- Takes torque from one wheel, which it carries, and passes it to the next at 3:1.
- z = 0 is the front end of the bronze sleeve inside it. The sleeve's shank is 4.96 mm across and ends at a 6.4 mm collar at z 17.4.
- Carried wheel: 7 mm H6 bore, 4 mm wide, at z 13.4 to 17.4.
- Driven wheel: 51 teeth, module 0.5, 20°, profile shift −0.4, at z 0.6 to 4.6, 17 mm away.
- A fixed thrust washer lies at z −0.2.
- Up to 0.56 Nm, 1,200 rpm, both directions.
- Runs in gear grease.
- Yearly need: 3,000.

With 3:1 against 51 teeth this pinion has 17, shifted +0.4 so that the centres stay at 17 mm. The shift also lifts the root circle to 7.65 mm, which leaves 1.3 mm of steel over the 5 mm bore.

Peak tooth force is 0.56 / 0.00425 = 132 N on 4 mm of width, or 132 / (4 × 0.5 × 0.3) = 220 MPa at the root. Case-hardened 16MnCr5 carries that and resists wear.

The teeth run from z 0.2 to 13.4, farther than the driven wheel needs. Their rear ends thus form the shoulder for the carried wheel, and the blank stays simple to turn and hob. Behind them a 4 mm spigot is ground to 7.025 mm, for up to 0.025 mm of interference in the wheel, with a 0.3 mm lead-in. The bore leaves 0.04 mm on the diameter for bonding the sleeve, so the sleeve isn't squeezed onto its pin.

The model, in CadQuery:

```python
"""Second pinion. The sleeve's front end, z = 0 in the brief, is at z = 12.4 here."""

from math import acos, cos, degrees, pi, radians, sin, tan
import cadquery as cq

LEAD_IN = 0.3
STAGES = {1: (0.4, 16, 64, 0.3), 2: (0.5, 17, 51, 0.4), 3: (0.6, 17, 40, 0.4), 4: (0.8, 20, 34, 0)}  # module, pinion, wheel, shift
PRESSURE_ANGLE, BACKLASH = 20, 0.03  # each gear's teeth are thinner by this
PINION_Z = {1: (25.3, 30.3), 2: (12.6, 25.8), 3: (17, 24.8), 4: (23.7, 31.4)}
WHEEL_Z = {1: (25.8, 29.8), 2: (13, 17), 3: (19.2, 23.7), 4: (24.7, 31.7)}  # gears that overlap pass each other at 1 mm
WHEEL_BORE = {1: 7, 2: 8.5, 3: 12, 4: 18}
PIN_D = {1: 3, 2: 4, 3: 4}
PRESS = {1: 0.025, 2: 0.03, 3: 0.035, 4: 0.04}  # largest interference of the wheels: their seats are ground to h6, their bores to H6
SLEEVE_D = {3: 5, 4: 6}
SHAFT = (0, 0)


def toward(point, length, angle):
    return (point[0] + length * cos(radians(angle)), point[1] + length * sin(radians(angle)))


def tip_diameter(module, teeth, shift):
    return module * (teeth + 2 + 2 * shift)


def gear_face(plane, module, teeth, shift):
    """Involute teeth, the first on +X."""
    alpha, pitch = radians(PRESSURE_ANGLE), module * teeth / 2
    base, tip, root = pitch * cos(alpha), tip_diameter(module, teeth, shift) / 2, pitch - module * (1.25 - shift)
    involute = lambda a: tan(a) - a
    half = (module * (pi / 2 + 2 * shift * tan(alpha)) - BACKLASH) / (2 * pitch) + involute(alpha)
    width = lambda r: degrees(half - involute(acos(min(base / r, 1))))
    start = max(base, root)
    radii = [start + (tip - start) * f for f in (0, 0.1, 0.3, 0.6, 1)]
    outline = plane.moveTo(*toward(SHAFT, root, -width(start)))
    for k in range(teeth):
        a = 360 * k / teeth
        up, down = ([toward(SHAFT, r, a + s * width(r)) for r in radii] for s in (-1, 1))
        feet = [toward(SHAFT, root, a + turn) for turn in (width(start), 180 / teeth, 360 / teeth - width(start))]
        if start > root:
            outline = outline.lineTo(*up[0])
        outline = (
            outline.spline(up[1:], includeCurrent=True)
            .threePointArc(toward(SHAFT, tip, a), down[-1])
            .spline(down[-2::-1], includeCurrent=True)
        )
        if start > root:
            outline = outline.lineTo(*feet[0])
        outline = outline.threePointArc(*feet[1:])
    return outline.close()


stage = 2

module, teeth, _, shift = STAGES[stage]
z0, z1 = PINION_Z[stage]
w0, w1 = WHEEL_Z[stage - 1]
r = (WHEEL_BORE[stage - 1] + PRESS[stage - 1]) / 2

gear = gear_face(cq.Workplane("XY", origin=(0, 0, z0)), module, teeth, shift).extrude(z1 - z0)

# the first wheel's seat
seat = (
    cq.Workplane("XY", origin=(0, 0, w0))
    .circle(r)
    .extrude(w1 - w0)
    .faces(">Z")
    .edges()
    .chamfer(LEAD_IN)
)

# the sleeve's bore, with a lead-in at each end
result = (
    gear.union(seat)
    .faces(">Z")
    .workplane(origin=(0, 0, w1))
    .hole(SLEEVE_D[PIN_D[stage - 1]])
    .faces("<Z or >Z")
    .edges(cq.selectors.RadiusNthSelector(0))
    .chamfer(LEAD_IN)
)
```
